300,000 a year, six to a machine: these are the windows of the sensors that keep a robot vacuum from driving off a stair.

Each infrared emitter or receiver hangs under a small board and looks down a black well of its own. From the ledge in that well, going up:
- below the ledge, a round sight hole of 4.6 to 4.8 mm, open to the floor
- at the ledge, a bore of 6.04 mm
- 5.3 mm up, the bore is 6.24 mm
- from 5.9 mm up, it is 7 mm
- at 7.5 mm, the board's underside

The window must pass infrared and keep dust and hair away from the electronics. It has to stay put without rattling far, and leave room for the component on the axis and the solder at its foot. It sees no load beyond a wipe with a cloth from below.

At this number the window should hold itself, with no glue or screw. I make it a cup that drops into the well and is kept there by the board. It is moulded in polycarbonate that passes infrared.

The cup is 7.3 mm high in a 7.5 mm space, so the board never bears hard on it and it can move by only 0.2. Outside it tapers from 6.0 at the rim to 5.74 at the foot. That is draft for the mould, and it also helps the cup find the bore. Its foot covers the sight hole and rests on the ledge all round.

The window itself is flat and 1.2 mm thick, with walls of about 1 mm. The inside is about 4 mm across for the component, and flares to 4.7 at the mouth to clear the solder. The gate goes on the rim, where the well is wide enough for its stub.

The part in CadQuery (millimetres):

```python
"""Cliff lens."""

import cadquery as cq

FIT = 0.2  # play between mouldings
CLIFF_Z = (41.5, 49)  # foot of the lens, underside of the board
LENS_D = 6

high, r = CLIFF_Z[1] - CLIFF_Z[0] - FIT, LENS_D / 2

# a cup that the board keeps in its well; its mouth clears the solder
lens = (
    cq.Workplane("XZ")
    .polyline([(0, 0), (r - 0.13, 0), (r, high), (r - 0.65, high), (r - 1, high - 0.6), (r - 1.1, 1.2), (0, 1.2)])
    .close()
    .revolve(360, (0, 0), (0, 1))
)

result = lens
```
